Left outer skin of a benchtop instrument that is wiped with alcohol. Datum: the case's front edge (y 0) and underside (z 0); depths run inward from the outer side face.

Requirements:
- The floor's flange stands 1 mm inward, with M4 threads at z 10, y 52 and 275.
- The rear panel's outer face is at y 326, with M3 threads 9 mm inward at z 45 and 235.
- A top cover 1 mm thick hangs flush with the side face, its lower edge at z 276.65. The long seam there may not stand open, and the cover must lift off without disturbing this part.
- The front moulding begins at y 0; the case ends at y 327.
- Air must pass to frame windows 64 mm wide, centred at y 60, at z 2 to 30, 58 to 93 and 151 to 253, in a frame that stands 4 mm inward.
- Fingers stay out.
- The machine runs on 230 V, so this skin must be earthed through the rear panel.
- The complete machine has a tight mass limit. 1,500 are needed a year.

Nothing heavier than a hand loads this skin, so it is 1 mm DC01, laser-cut, folded and powder-coated. Each further millimetre would cost about 0.7 kg.

A 15 mm flange at the rear wraps the rear panel and takes two M3 screws; a toothed washer under each head bites through the paint and earths the skin. Two M4 screws hold the bottom.

At its two ends the top edge stops 0.3 mm below the cover. Between them the sheet itself steps 1.5 mm inward, which leaves a shallow groove from 7.1 mm below the cover. Its lip rises 8 mm above those ends, so it overlaps the cover by 7.7 mm and closes the view, except in the last 22 mm at each end. Its outer face clears the cover's inside by 0.5 mm, which leaves room for paint. The step slopes at only 13°, over 6.5 mm, and reliefs at both ends free it from the flat sheet.

Air enters through two fields of fourteen diagonal slots. They are 2.5 mm wide, too narrow for a finger.

CAD program (CadQuery, mm):

```python
"""Left panel.

x 0 is the case's middle, so the outer side face lies at x -89; y 0 is the case's front edge and z 0 its underside.
FLOOR_Z, SEAM_Z and the heights of vents and screws count from the bench, 15 mm below the underside.
"""

import math
import cadquery as cq

SKIN = 1
GAP = 0.3
CLEARANCE = {3: 3.4, 4: 4.5}
WIDTH, DEPTH, FLOOR_Z, SEAM_Z = 178, 327, 15, 291.5
LAP = 15
LIP_END, LIP_JOG, LIP_ANGLE, LIP_HIGH = 22, 1.5, 13, 8  # a joggle six and a half thicknesses long
VENT_Y, VENT_ZS, VENT_PITCH, VENT_COLUMNS, VENT_ROWS, VENT_W = 82, (60, 260), 9.2, 11, 4, 2.5
SIDE_SCREW_END, LOW_SCREW_Z = 52, 25
FLANGE_SCREW_X, FLANGE_SCREW_ZS = 80, (60, 250)

half, top = WIDTH / 2, SEAM_Z - FLOOR_Z - GAP / 2
jog = top - GAP - LIP_JOG / math.tan(math.radians(LIP_ANGLE))

# Side wall with its rear flange
panel = (
    cq.Workplane("XY")
    .moveTo(-half, GAP)
    .lineTo(-half, DEPTH - 2 * SKIN)
    .tangentArcPoint((2 * SKIN, 2 * SKIN))
    .lineTo(-half + LAP, DEPTH)
    .lineTo(-half + LAP, DEPTH - SKIN)
    .lineTo(-half + 2 * SKIN, DEPTH - SKIN)
    .tangentArcPoint((-SKIN, -SKIN))
    .lineTo(-half + SKIN, GAP)
    .close()
    .extrude(top)
)

# A joggled lip between two reliefs tucks under the top cover
relief = (
    cq.Workplane("XY")
    .box(SKIN, DEPTH - 2 * (LIP_END - SKIN), top - jog + SKIN, centered=False)
    .translate((-half, LIP_END - SKIN, jog - SKIN))
)
lip_x = -half + LIP_JOG
mitre = SKIN * math.tan(math.radians(LIP_ANGLE / 2))


def bend(x, z):
    return cq.selectors.NearestToPointSelector((x, DEPTH / 2, z))


lip = (
    cq.Workplane("XZ", origin=(0, DEPTH - LIP_END, 0))
    .polyline([
        (lip_x, top + LIP_HIGH),
        (lip_x, top - GAP),
        (-half, jog),
        (-half, jog - 2 * SKIN),
        (-half + SKIN, jog - 2 * SKIN),
        (-half + SKIN, jog - mitre),
        (lip_x + SKIN, top - GAP - mitre),
        (lip_x + SKIN, top + LIP_HIGH),
    ])
    .close()
    .extrude(DEPTH - 2 * LIP_END)
)
lip = lip.edges(bend(lip_x, top - GAP) + bend(-half + SKIN, jog - mitre)).fillet(SKIN)
lip = lip.edges(bend(-half, jog) + bend(lip_x + SKIN, top - GAP - mitre)).fillet(2 * SKIN)
panel = panel.cut(relief).union(lip)

# Diagonal vent slots
vents = cq.Workplane("YZ", origin=(-half, 0, 0))
for k in range(1 - VENT_ROWS, VENT_COLUMNS):
    low, high = max(0, -k), min(VENT_ROWS, VENT_COLUMNS - k)
    middle = (low + high) / 2
    y = VENT_Y + (k + middle - VENT_COLUMNS / 2) * VENT_PITCH
    rise = (middle - VENT_ROWS / 2) * VENT_PITCH
    length = (high - low) * VENT_PITCH * math.sqrt(2) + VENT_W
    vents = vents.pushPoints([(y, z - FLOOR_Z + rise) for z in VENT_ZS]).slot2D(length, VENT_W, 45)
panel = panel.cut(vents.extrude(SKIN))

# Clearance holes for the side screws and the flange screws
side_holes = (
    cq.Workplane("YZ", origin=(-half, 0, 0))
    .pushPoints([(y, LOW_SCREW_Z - FLOOR_Z) for y in (SIDE_SCREW_END, DEPTH - SIDE_SCREW_END)])
    .circle(CLEARANCE[4] / 2)
    .extrude(SKIN)
)
flange_holes = (
    cq.Workplane("XZ", origin=(0, DEPTH, 0))
    .pushPoints([(-FLANGE_SCREW_X, z - FLOOR_Z) for z in FLANGE_SCREW_ZS])
    .circle(CLEARANCE[3] / 2)
    .extrude(SKIN)
)
result = panel.cut(side_holes).cut(flange_holes)
```
